- Insulates twelve coils from the rear end of a motor's stator stack, holds their wire ends and carries a circuit board.
- Datum: the stack's rear face and axis; teeth every 30° from 0°.
- Stack: bore 74, teeth 10.4 wide, slots from 38.3 out to 53.3 with mouths of 3.2. In the last 3.5 mm the slots are 1.15 wider all round. Peg holes of 2.6 at radius 56.7, at 30, 150, 240 and 300°.
- Slots have 0.25 film linings.
- Coils: wire 1.35 over enamel, from radius 39.5 to 53, up to four layers. Both wire ends leave at radius 39.3, 5.6° either side of the tooth's middle.
- Board: 1.6 thick, 9.5 off the stack, with 2 mm holes at radius 38.3, at 0, 60, 120, 180 and 270°. At the 90° tooth its plug header, 16.8 wide, hangs to 7.9 off the stack, and beyond radius 54.4 to 1.7.
- Live copper keeps 3 mm from the stack along surfaces.
- Soldering, resin dip, then 130 °C. 10,000 a year.

Solder heat, resin and 130 °C in service point to PPS-GF40, and the shape to injection moulding. The mould parts on the face that lies on the stack.

The 3 mm surface path comes from skirts, 1.1 thick and 3 long, that enter the widened slots behind the film. Over each tooth the wire bends round a crown of 2 mm radius instead of a steel edge.

Four layers reach 7.45 above the stack, so the outer fences are 7.7 high. The inner fences rise to 9.5 and become posts for the board. Each has two plain slots for the wire ends, 1.4 wide and open to the coil. The 1.35 wire could not snap into a groove with a mouth of 1.2: the outer lip, 0.9 thick and 1 long, would have to give at least 0.15, a strain of 1.5 × 0.9 × 0.15 / 1² = 20%, and PPS-GF40 breaks below 2%. As the slots don't grip, a comb holds the ends upright until the board is on.

Four unevenly spaced pegs set the part on the stack. Five more, 1.8 thick, pass through the board and are staked hot into 3.4 mm heads.

The model, in build123d:

```python
"""Terminal insulator, drawn with its board pegs staked; they leave the mould straight and about 4.7 long."""

import math
from build123d import *

BORE_D = 74
TEETH, TOOTH_W, SHOE_BACK, SLOT_BOTTOM, SLOT_MOUTH, SLOT_R = 12, 10.4, 38.3, 53.3, 3.2, 0.8
PIN_R = 56.7
PIN_D = 2.4
PIN_L = 2.5
PIN_ANGLES = (30, 150, 240, 300)
LINER_T = 0.25
LINER_GAP = 0.03
LINER_LIP = 8.4
LINING = LINER_GAP + LINER_T
INSULATOR_T, INSULATOR_IN, INSULATOR_OUT = 1.5, BORE_D / 2 + 0.1, 58.2
SKIRT_T, SKIRT_L, CROWN_R = 1.1, 3, 2  # the skirts reach in behind the liners; the wire bends over the crowns
FENCE_H = 7.7
FENCE_T = 1.2
FENCE_OUT_W = 20
FENCE_IN_W = 16
RING_POST_H = 9.5
ROW_PITCH = 1.35
COIL_IN = 39.5
ROW_TURNS = (2, 2, 3, 3, 3, 4, 4, 4, 4, 4)  # from the bore outward; they leave a lane of 3 for the winding needle
COIL_OUT = COIL_IN + len(ROW_TURNS) * ROW_PITCH
TAIL_AT = (39.1, 3.8)
TAIL_SLOT_W = 1.4  # the enamelled wire, 1.35, slips in from the coil's side
RING_T = 1.6
RING_PEG_R = 38.3
RING_PEG_D = 1.8
RING_PEG_ANGLES = (0, 60, 120, 180, 270)
RING_HEAD_D, RING_HEAD_H = 3.4, 0.8  # the pegs are staked hot


def polar(r, angle):
    return r * math.cos(math.radians(angle)), r * math.sin(math.radians(angle))


def turned_by(point, angle):
    c, s = polar(1, angle)
    return point[0] * c - point[1] * s, point[0] * s + point[1] * c


TOOTH_ANGLES = [k * 360 / TEETH for k in range(TEETH)]
HALF_PITCH = 180 / TEETH
TAILS = [[turned_by((TAIL_AT[0], side * TAIL_AT[1]), a) for side in (-1, 1)] for a in TOOTH_ANGLES]
RING_PEGS = [polar(RING_PEG_R, a) for a in RING_PEG_ANGLES]


def lean(depth, angle):
    return abs(depth) * math.tan(math.radians(angle))


def discs(points, d, z):
    with BuildSketch(Plane.XY.offset(z)) as s:
        with Locations(*points):
            Circle(d / 2)
    return s.sketch


def slot_wall(inset, lip):
    """A slot's wall from one tooth's shoe round to the next one's, with the slot along X."""
    half = [turned_by(point, -HALF_PITCH) for point in ((SHOE_BACK + inset, lip), (SHOE_BACK + inset, TOOTH_W / 2 + inset), (SLOT_BOTTOM - inset, TOOTH_W / 2 + inset))]
    return [*half, ((SLOT_BOTTOM - inset) / math.cos(math.radians(HALF_PITCH)), 0), *[(x, -y) for x, y in reversed(half)]]


def slot_sketch(inset):
    """A slot with its mouth, narrower by inset all round."""
    tip = lean(SHOE_BACK + inset, HALF_PITCH) - SLOT_MOUTH / 2 / math.cos(math.radians(HALF_PITCH))
    mouth = BORE_D / 2 - 2
    with BuildSketch() as s:
        with BuildLine():
            wall = slot_wall(inset, tip)
            FilletPolyline(*wall, radius=SLOT_R - inset)
            Polyline(wall[-1], (mouth, SLOT_MOUTH / 2), (mouth, -SLOT_MOUTH / 2), wall[0])
        make_face()
    return s.sketch


def toothed(inner, outer, inset):
    slot = slot_sketch(inset)
    with BuildSketch() as s:
        Circle(outer)
        Circle(inner, mode=Mode.SUBTRACT)
        with PolarLocations(0, TEETH, start_angle=HALF_PITCH):
            add(slot, mode=Mode.SUBTRACT)
    return s.sketch


STATOR_PINS = [polar(PIN_R, a) for a in PIN_ANGLES]


def slot_lining(outer, inner):
    """A band along a slot's wall, between two insets."""
    outside, inside = slot_wall(outer, LINER_LIP), slot_wall(inner, LINER_LIP)
    with BuildSketch() as s:
        with BuildLine():
            FilletPolyline(*outside, radius=SLOT_R - outer)
            FilletPolyline(*inside, radius=SLOT_R - inner)
            Line(outside[0], inside[0])
            Line(outside[-1], inside[-1])
        make_face()
    return s.sketch


WOUND_W = TOOTH_W + 2 * LINING  # a tooth with its liners


def inner_fence(height):
    """On the shoe of a tooth along X; over the tooth itself it reaches out to the coil."""
    with BuildPart() as p:
        with BuildSketch(Plane.XY.offset(INSULATOR_T)):
            for reach, wide in ((SHOE_BACK + LINING - 0.1, FENCE_IN_W), (COIL_IN - 0.05, WOUND_W - 0.2)):
                Rectangle(reach, wide, align=(Align.MIN, Align.CENTER))
            Circle(INSULATOR_IN + 0.05, mode=Mode.SUBTRACT)
        extrude(amount=height - INSULATOR_T, taper=0.6)
    return p.part


def terminal_post():
    """An inner fence that carries the circuit board, with an open slot for each end of the coil's wire."""
    fence = inner_fence(RING_POST_H)
    with BuildPart() as p:
        add(fence)
        with BuildSketch(Plane.XY.offset(CROWN_R)):
            with Locations(*[(x + TAIL_SLOT_W / 2, y) for x, y in TAILS[0]]):
                SlotCenterToCenter(TAIL_SLOT_W, TAIL_SLOT_W)
        extrude(amount=RING_POST_H, mode=Mode.SUBTRACT)
    return p.part


def crown():
    """The rounded back of a tooth along X, from one fence into the other."""
    start, end = COIL_IN - 0.4, COIL_OUT + FENCE_T / 2
    with BuildPart() as p:
        with BuildSketch(Plane.YZ.offset(start)):
            SlotOverall(WOUND_W, 2 * CROWN_R)
            Rectangle(WOUND_W + 1, CROWN_R + 1, align=(Align.CENTER, Align.MAX), mode=Mode.SUBTRACT)
        extrude(amount=end - start)
    return p.part


def skirt():
    """Between a liner and the end sheets; its rounded edge leads it in."""
    with BuildPart() as p:
        extrude(slot_lining(-SKIRT_T, 0), amount=SKIRT_L, dir=(0, 0, -1))
        fillet([e for e in p.edges().group_by(Axis.Z)[0] if abs(e.length - SKIRT_T) > 0.01], 0.45 * SKIRT_T)
    return p.part


def insulator(fence):
    """The plate on the stack's end: a skirt in each slot, and on each tooth a crown between two fences."""
    outline, lap, back = toothed(INSULATOR_IN, INSULATOR_OUT, LINING), skirt(), crown()
    with BuildPart() as p:
        with BuildSketch():
            add(outline)
            with PolarLocations(COIL_IN - 0.05, TEETH):
                Rectangle(SLOT_BOTTOM - LINING - COIL_IN + 0.05, WOUND_W + 2 * SLOT_R, align=(Align.MIN, Align.CENTER), mode=Mode.SUBTRACT)
        extrude(amount=INSULATOR_T, dir=(0, 0, 1))
        with PolarLocations(0, TEETH):
            add(back)
            add(fence)
        with BuildSketch(Plane.XY.offset(INSULATOR_T)):
            with PolarLocations(COIL_OUT + 0.1 + FENCE_T / 2, TEETH):
                RectangleRounded(FENCE_T, FENCE_OUT_W, 0.4)
        extrude(amount=FENCE_H - INSULATOR_T, taper=0.7)
        with PolarLocations(0, TEETH, start_angle=HALF_PITCH):
            add(lap)
        extrude(discs(STATOR_PINS, PIN_D, 0), amount=-PIN_L, taper=2)
    return p.part


def terminal_insulator(peg_l):
    """The rear insulator, with the pegs that place the circuit board."""
    plate = insulator(terminal_post())
    with BuildPart() as p:
        add(plate)
        extrude(discs(RING_PEGS, RING_PEG_D, RING_POST_H), amount=peg_l, taper=0.6)
    return p.part


pegged = terminal_insulator(RING_T)
with BuildPart() as p:
    add(pegged)
    extrude(discs(RING_PEGS, RING_HEAD_D, RING_POST_H + RING_T), amount=RING_HEAD_H)

result = p.part
```
